Design the pane through which a cleaning robot's camera sees, 100,000 a year. It covers an opening 159.2 mm wide and 15.6 high in the bumper, which narrows inward by 0.6 degrees a side; the bumper's outside has a radius of 182.5 about the robot's axis, with a flat 179.3 ahead of that axis, both at height 76 and leaning in 1 degree downward; the opening is centred 54 above the floor. Behind it, at the same height, sit the camera at the middle, infrared receivers 18 to each side and line lasers 34 to each side, their fronts 167 ahead of the axis, while the bumper can slide back 4. The pane takes the first blow when the 4.6 kg robot runs into furniture at 0.28 m/s, and should hide what is behind it.

Polycarbonate is the choice because the pane is struck directly and still has to stay clear to camera and infrared; a dark tint hides the parts behind. The pane is 174 by 26 mm, so it laps over the opening by about 7 mm at the ends and 5 above and below, which gives room for a bonded seam.

The lap stands only 1.2 mm proud of the bumper. In the middle the pane is 2.6 thick and fills the opening closely, with at most 0.3 mm of play above and below, which locates it for bonding. At the ends it has 0.3 each, as the middle is 158.6 long and the opening 159.2: mouldings of that length scatter by 0.2 mm or more, so with a middle as long as the opening many panes would jam. Even at full bumper travel it stays more than 5 mm clear of camera and lasers.

Inner and outer faces run parallel, so they shift the picture but don't distort it. The flat ends 34 mm from the centre, right at the lasers, and the lines through that crease have to be tested. The mould opens along the line of sight, so no parting line crosses the view.

The part in build123d (millimetres):

```python
"""Camera window."""

import math
from build123d import *

DRAFT = 1
BUMPER_R = 182.5
BUMPER_FLAT = 179.3
SHOULDER = 76
BUMPER_FOOT = 21
WINDOW_X, WINDOW_Z = 87, (41, 67)


def lean(height, draft=DRAFT):
    return abs(height) * math.tan(math.radians(draft))


def rect(x0, x1, y0, y1, r=0):
    return [(x0, y0, r), (x1, y0, r), (x1, y1, r), (x0, y1, r)]


def outline(corners, inset=0, z=0):
    """A closed wire through corners (x, y) or (x, y, radius), moved inward by inset."""
    if sum(a[0] * b[1] - a[1] * b[0] for a, b in zip(corners, corners[1:] + corners[:1])) < 0:
        corners = corners[::-1]
    spots, ends = [Vector(c[0], c[1], z) for c in corners], []
    for k, spot in enumerate(spots):
        come, go = (spot - spots[k - 1]).normalized(), (spots[(k + 1) % len(spots)] - spot).normalized()
        turn = math.atan2(come.cross(go).Z, come.dot(go))
        inward = Vector(0, 0, 1).cross(come + go).normalized()
        tip, side = spot + inward * (inset / math.cos(turn / 2)), math.copysign(1, turn)
        r = max(corners[k][2] - side * inset, 0.1) if corners[k][2:] and corners[k][2] else 0
        back = r * math.tan(abs(turn) / 2)
        ends.append((tip - come * back, tip + inward * (side * r * (1 / math.cos(turn / 2) - 1)), tip + go * back))
    edges = []
    for (start, middle, end), following in zip(ends, ends[1:] + ends[:1]):
        if (end - start).length > 1e-6:
            edges.append(Edge.make_three_point_arc(start, middle, end))
        if (following[0] - end).length > 1e-6:
            edges.append(Edge.make_line(end, following[0]))
    return Wire(edges)


def block(corners, z0, z1, inset=0, draft=None):
    """The outline at z0, raised or sunk to z1, where its draft makes it smaller. Walls to 3 high have none."""
    draft = (DRAFT if abs(z1 - z0) > 3.01 else 0) if draft is None else draft
    if not draft:
        return Solid.extrude(Face(outline(corners, inset, z0)), (0, 0, z1 - z0))
    return Solid.make_loft([outline(corners, inset, z0), outline(corners, inset + lean(z1 - z0, draft), z1)], ruled=True)


def turned(profile, at=(0, 0)):
    """A profile of corners (r, z) revolved about an upright axis."""
    return Solid.revolve(Face(outline(profile)).moved(Rot(90, 0, 0)), 360, Axis.Z).moved(Location((at[0], at[1], 0), (0, 0, -90)))


def along_x(profile, x0, x1):
    """A profile of corners (y, z) drawn out along x."""
    return block(profile, x0, x1, draft=0).moved(Plane.YZ.location)


def along_y(profile, y0, y1):
    """A profile of corners (x, z) drawn out along y."""
    return block(profile, -y0, -y1, draft=0).moved(Plane.XZ.location)


def cut(*tools):
    add(list(tools), mode=Mode.SUBTRACT)


def keep(tool):
    add(tool, mode=Mode.INTERSECT)


def common(a, b):
    return a.intersect(b).solids()[0]


def bowl(r, foot, round_r, rise=0):
    """The body within a side wall that leans out to r at the shoulder and is rounded at its foot; rise gives its inside."""
    top = SHOULDER + bool(rise)
    return turned([(0, foot + rise), (r - rise - lean(SHOULDER - foot), foot + rise, max(round_r - rise, 0.5)), (r - rise + lean(top - SHOULDER), top), (0, top)]).moved(Rot(0, 0, 180 if r < BUMPER_R else 0))


def bumper_body(rise):
    """The bumper is round, with a flat before the camera."""
    y = BUMPER_FLAT - rise
    return common(bowl(BUMPER_R - min(rise, 0), BUMPER_FOOT, 5, max(rise, 0)), along_x([(-10, 10), (y - lean(SHOULDER - 10), 10), (y + lean(14), SHOULDER + 14), (-10, SHOULDER + 14)], -200, 200))


whole = along_y(rect(-WINDOW_X, WINDOW_X, *WINDOW_Z, 6), 140, 190)
middle = along_y(rect(7.7 - WINDOW_X, WINDOW_X - 7.7, WINDOW_Z[0] + 5.5, WINDOW_Z[1] - 5.5, 4), 140, 190)  # has 0.3 of play at each end of the opening

with BuildPart() as window:
    add(bumper_body(-1.2))
    keep(whole)
    cut(bumper_body(1.4), bumper_body(0).cut(middle))

result = window.part
```
